- Two of these, side by side, tie a clamp's arm to its bracket. Datum: the lower pin's centre, on the clamp's middle plane.
- Pins: 5.97 mm, 23 mm apart. The lower one is fixed; the upper one swings 37.5° towards the rod.
- Each piece pulls 582 N along the line of the pins.
- The bracket's side face lies 8 mm from the middle plane.
- A screw head stands 8.7 mm below the lower pin. A key must reach that screw along a line whose near edge is 14.7 mm from the middle plane; pin end, washer and circlip stay inside it.
- If the two pieces differ in length, the arm twists and its pins bind.
- Chips and cutting oil, 3,000 a year.

A flat bar in plain tension is best cut from plate. I laser-cut C45 and grind both faces to 4.4 mm, because this thickness sets the pin's end play. Laser-cut holes wouldn't match closely enough, so both are drilled and reamed to 6 mm in one jig, which gives a pair equal centres.

The outline is a slot shape 12 mm wide. Round ends of 6 mm radius keep 3 mm of steel round each hole and pass the screw head with 2.7 mm to spare at any angle. Beside a hole, 582 N over (12 − 6) × 4.4 mm is 22 MPa. Bearing pressure between the hole's chamfers, 582/(6 × 3.8), is 26 MPa, low enough for greased steel without a bush.

With 0.05 mm of play, the outer face lies 12.45 mm from the middle, which leaves 2.2 mm for washer, circlip and pin end before the key's path. Small chamfers at the hole mouths lead the pins in.

The model, in build123d:

```python
"""Link, lying flat. The origin is midway between the holes, on the face next to the bracket; x runs along the line of the pins and z away from the clamp's middle plane."""

from build123d import *

LEAD_IN = 0.3  # chamfer at the mouths of the holes
PIN_D = 6
B_TO_C = 23
LINK_W, LINK_T = 12, 4.4  # ground on both faces, which holds the pins' end play


def chamfered_hole(d, length, plane):
    """A through hole with a lead-in at both mouths, centred on the plane and square to it."""
    r, end = d / 2, length / 2
    with BuildSketch(Plane(plane.origin, x_dir=plane.x_dir, z_dir=-plane.y_dir), mode=Mode.PRIVATE) as half:
        Polygon((0, -end), (r + LEAD_IN, -end), (r, LEAD_IN - end), (r, end - LEAD_IN), (r + LEAD_IN, end), (0, end), align=None)
    revolve(half.sketch, axis=Axis(plane.origin, plane.z_dir), mode=Mode.SUBTRACT)


with BuildPart() as link:
    with BuildSketch():
        SlotCenterToCenter(B_TO_C, LINK_W)
    extrude(amount=LINK_T)
    for x in (-B_TO_C / 2, B_TO_C / 2):
        chamfered_hole(PIN_D, LINK_T, Plane((x, 0, LINK_T / 2)))

result = link.part
```
